- Removable lid over the battery of a firefighting robot.
- Datum: middle plane (x), y aft, z above ground.
- Sits over two upright walls with outer faces at x ±160. Their top edges rise from z 455 at y −494 to z 544 at y 9.
- M6 nuts in both walls at y −385, z 464 and y −229, z 491.5.
- The decks outside the walls lie about 24 mm below those top edges and must not be touched.
- A separate nose panel closes the front from y −497, and an end plate the rear at y 12, up to z 612; both are welded on.
- A turning cannon passes overhead at z 640. The lid comes off by rising 20 mm and sliding forward.
- Spray, heat, handling by hand.
- 60 a year.

This lid must shed water, stay stiff over a 320 mm span and come off under the cannon. It is one 2 mm DC01 sheet, laser-cut and folded along four lines, which leaves no seam along its length.

The flat top is 250 mm wide. On each side a slope drops 31 mm over 36 mm to a skirt, and these folds stiffen the long panel. It follows the walls' 10° rise. The sheet's highest point is about z 581, but the end plate reaches 612, or 632 when lifted, which clears the cannon by 8 mm.

The skirts' inner faces stand at x ±161, 1 mm outside the walls. Forward they are 27 mm deep, which covers the joint and holds the screws, yet leaves about 1 mm above the decks. Toward the rear they are 12 mm deep. Two 6.6 mm holes a side take M6 screws from outside, within reach when the cannon is fitted.

The lid has 1 mm of play a side on the walls: 322 mm inside over 320 mm outside. With none, paint of about 0.08 mm on each of the four faces would already make it 0.3 mm too tight, and the welded ends keep the skirts from spreading, so it would jam. Now 1.7 mm is left after painting for the scatter of folds and welds, and the screws draw the skirts in. The designer of the nose panel and end plate is asked to make both 2 mm wider, to match the 322 mm.

The model, in OpenSCAD:

```openscad
// Front cover.

$fn = 96;

CLEAR_6 = 6.6;  // ISO 273 medium
SKIN = 2;
COAMING_X = 160;
APEX_Y = 80;
APEX_Z = 460;
FRONT_SLOPE = 10;
WING_RISE = 70;
HOOD_TOP_Y = -500;
LID_PLAY = 1;  // a side, so that the painted lid lifts off the walls
LID_X = COAMING_X + LID_PLAY;
STEP_Y = 12;
FRONT_LID_SKIRT = 27;
FRONT_LID_INSET = 36;
FRONT_LID_RISE = 31;
eps = 0.01;

// Height of the front cover's crease.
function front_lid(y) = APEX_Z + WING_RISE + FRONT_LID_SKIRT + 3 - (APEX_Y - y) * tan(FRONT_SLOPE);

LID_FRONT_Y = HOOD_TOP_Y + 3;
LID_SCREW_AT = [for (y = [-385, -229]) [y, front_lid(y) - 14]];

// Distance along the crease of a point at y, raised above the crease.
function along(y, rise = 0) = y / cos(FRONT_SLOPE) + rise * sin(FRONT_SLOPE);

// The sloping panel, seen square to the crease.
top_h = FRONT_LID_RISE * cos(FRONT_SLOPE);
slope_w = norm([FRONT_LID_INSET, top_h]);
slope_angle = atan2(top_h, FRONT_LID_INSET);

// Flat sheet lost to each bend, whose inside radius is the thickness.
top_setback = SKIN * tan(slope_angle / 2);
skirt_setback = SKIN * tan((90 - slope_angle) / 2);

// Ends of the sloping panel, at a distance t up from the crease.
function slope_front(t) = let (k = t / slope_w)
    along(LID_FRONT_Y) * (1 - k) + along(LID_FRONT_Y + FRONT_LID_INSET, FRONT_LID_RISE) * k;
function slope_back(t) = along(STEP_Y, FRONT_LID_RISE * t / slope_w);

// Places children with y along the crease and z square to the top.
module on_slope() {
    translate([0, 0, front_lid(0)])
        rotate([FRONT_SLOPE, 0, 0])
            children();
}

module top() {
    x = LID_X - FRONT_LID_INSET - top_setback + eps;
    front = along(LID_FRONT_Y + FRONT_LID_INSET, FRONT_LID_RISE);
    back = along(STEP_Y, FRONT_LID_RISE);
    translate([-x, front, top_h])
        cube([2 * x, back - front, SKIN]);
}

module slope() {
    low = skirt_setback - eps;
    high = slope_w - top_setback + eps;
    translate([LID_X, 0, 0])
        rotate([0, slope_angle, 0])
            linear_extrude(SKIN)
                polygon([
                    [-low, slope_front(low)],
                    [-low, slope_back(low)],
                    [-high, slope_back(high)],
                    [-high, slope_front(high)]
                ]);
}

module skirt() {
    drop = (skirt_setback - eps) / cos(FRONT_SLOPE);
    translate([LID_X, 0, 0])
        rotate([90, 0, 90])
            linear_extrude(SKIN)
                polygon([
                    for (p = [
                        [LID_FRONT_Y, drop],
                        [STEP_Y, drop],
                        [STEP_Y, 12],
                        [-90, 12],
                        [-200, FRONT_LID_SKIRT],
                        [LID_FRONT_Y, FRONT_LID_SKIRT]
                    ]) [p[0], front_lid(p[0]) - p[1]]
                ]);
}

// Bent sheet around an axis at x, z, from front to back along the crease.
module bend(x, z, start, angle, front, back) {
    translate([x, back, z])
        rotate([90, 0, 0])
            rotate([0, 0, start])
                rotate_extrude(angle = angle)
                    translate([SKIN, 0])
                        square([SKIN, back - front]);
}

module side() {
    on_slope() {
        slope();
        bend(LID_X - FRONT_LID_INSET - top_setback, top_h - SKIN,
             90 - slope_angle, slope_angle,
             along(LID_FRONT_Y + FRONT_LID_INSET, FRONT_LID_RISE),
             slope_back(slope_w - top_setback));
        bend(LID_X - SKIN, -skirt_setback,
             0, 90 - slope_angle,
             slope_front(skirt_setback),
             along(STEP_Y) - skirt_setback * tan(FRONT_SLOPE));
    }
    skirt();
}

module lid_holes(points) {
    for (p = points)
        translate([0, p[0], p[1]])
            rotate([0, 90, 0])
                cylinder(d = CLEAR_6, h = 2 * (LID_X + SKIN + 1), center = true);
}

difference() {
    union() {
        on_slope() top();
        side();
        mirror([1, 0, 0]) side();
    }
    lid_holes(LID_SCREW_AT);
}
```
